- Closes the drain neck under a drone's spray tank and connects the pump's hose.
- Neck, pointing down: 40 mm outside, 24 mm bore. Two turns of right-hand ridge, pitch 5, 2.2 high, 3 wide at the base, flanks at 15 degrees, starting 15.5 mm from the rim.
- Seal: a flat ring, 30 to 40 mm across and 2 mm thick, to be squeezed by 0.35 mm.
- Hose fitting: G1/4 male, on the neck's axis.
- Pressure: the liquid's own head, under 0.05 bar.
- Screwed on and off by wet hands for cleaning; crop spray inside and out.
- Quantity: 1,500 a year.

Polypropylene resists the spray and is moulded easily, so skirt, ceiling and hose boss are one piece.

A thread 2.2 mm deep would tear if the cap were stripped off a plain core. The skirt is therefore moulded smooth, with a 40.4 mm bore, and the thread is cut afterwards. The cutter runs out into a 6 mm relief groove under the ceiling. Chamfers at both ends of the thread leave no feather edge to break off.

The skirt is 20 mm long, so it covers both turns of the neck. It is 3.9 mm thick, which leaves about 1.7 mm behind the thread. Twelve ribs outside give wet fingers a grip.

The port is 10 mm long, ceiling included, with about 3 mm of wall round the G1/4 thread. At 1.337 mm pitch that gives the fitting about seven turns in a soft plastic.

The part in CadQuery (millimetres):

```python
"""Outlet cap. Its G1/4 port takes the buyer's push-in elbow. Drawn upside down: the port points up (+z) here, and down under the tank."""

import math
import cadquery as cq

RELIEF_W = 6
OUTLET_D = 40
NECK_TURNS, NECK_RIDGE_Z, NECK_RIDGE, NECK_BASE, NECK_FLANK = 2, -15.5, 2.2, 3, 15  # trapezoidal thread
CAP_PITCH, CAP_PLAY_R, CAP_GROOVE, CAP_WALL, CAP_SKIRT, CAP_SKIRT_T = 5, 0.2, 3.3, 2.5, 20, 3.9
CAP_RAMP = 1.6  # the length of the chamfers that blunt both ends of a cap's thread
OUTLET_RELIEF_Z = -0.5
OUTLET_GASKET_T, OUTLET_SQUEEZE = 2, 0.35
OUTLET_PORT = 13.16
OUTLET_PORT_L = 10


def tan(degrees):
    return math.tan(math.radians(degrees))


def turned(profile):
    """A solid of revolution from (along the axis, radius) corners."""
    return cq.Workplane("XZ").polyline([(r, z) for z, r in profile]).close().revolve(360, (0, 0), (0, 1))


def thread_ridge(radius, depth, base, pitch, turn=1.0, flank=30):
    """Part of a turn of a right-hand stub thread about z, rising from +x at z = 0. A negative depth points inward."""
    sunk = math.copysign(0.3, depth)
    foot, crest = base / 2 + 0.3 * tan(flank), base / 2 - abs(depth) * tan(flank)
    path = cq.Wire.makeHelix(pitch, pitch * turn, radius)
    return (
        cq.Workplane("XZ")
        .polyline([(radius - sunk, -foot), (radius + depth, -crest), (radius + depth, crest), (radius - sunk, foot)])
        .close()
        .sweep(path, isFrenet=True)
    )


OUTLET_LIFT = OUTLET_GASKET_T - OUTLET_SQUEEZE


def cap_groove_z(lift):
    """Where a cap's groove crosses +x, for the neck's first turn; screwed home, the lower flanks bear."""
    return NECK_RIDGE_Z - lift + (CAP_GROOVE - NECK_BASE) / 2 + CAP_PLAY_R * tan(NECK_FLANK) - 0.02


def cap_body(d, grips):
    """z = 0 on its ceiling."""
    bore = d / 2 + CAP_PLAY_R
    mouth = [(CAP_RAMP - CAP_SKIRT, bore + 0.15), (-CAP_SKIRT, bore + NECK_RIDGE + 0.15)]
    cap = turned([*mouth, (-CAP_SKIRT, bore + CAP_SKIRT_T + 0.25), (CAP_WALL, bore + CAP_SKIRT_T - 0.15), (CAP_WALL, 0), (0, 0), (0, bore - 0.06)])
    cap = cap.edges(">Z").fillet(1.5)
    grip = cq.Solid.makeCone(1.4, 0.9, CAP_SKIRT)
    ribs = (
        cq.Workplane("XY", origin=(0, 0, -CAP_SKIRT))
        .polarArray(bore + CAP_SKIRT_T, 7, 360, grips)
        .eachpoint(lambda loc: grip.moved(loc), useLocalCoordinates=True)
    )
    return cap.union(ribs)


def cap_thread(d, lift, relief_z):
    """What is cut out of a cap's skirt."""
    bore = d / 2 + CAP_PLAY_R
    groove = thread_ridge(bore, NECK_RIDGE, CAP_GROOVE, CAP_PITCH, flank=NECK_FLANK)
    floor, end = bore + NECK_RIDGE + 0.05, relief_z - RELIEF_W
    relief = turned([(end - 2 * CAP_RAMP, 0), (end - 2 * CAP_RAMP, 2 * bore - floor), (end, floor), (relief_z, floor), (relief_z, 0)])
    run_out = thread_ridge(bore, NECK_RIDGE, CAP_GROOVE, CAP_PITCH, 0.6, NECK_FLANK)
    return [relief, *[(groove if k < NECK_TURNS else run_out).translate((0, 0, cap_groove_z(lift) + k * CAP_PITCH)) for k in range(-1, NECK_TURNS + 1)]]


def outlet_cap_body():
    return cap_body(OUTLET_D, 12).union(
        cq.Workplane(obj=cq.Solid.makeCone(OUTLET_PORT / 2 + 3.2, OUTLET_PORT / 2 + 3, OUTLET_PORT_L))
    )


cap = outlet_cap_body()
for cut in cap_thread(OUTLET_D, OUTLET_LIFT, OUTLET_RELIEF_Z):
    cap = cap.cut(cut)
cap = cap.cut(cq.Workplane("XY").circle(OUTLET_PORT / 2).extrude(OUTLET_PORT_L))

result = cap
```
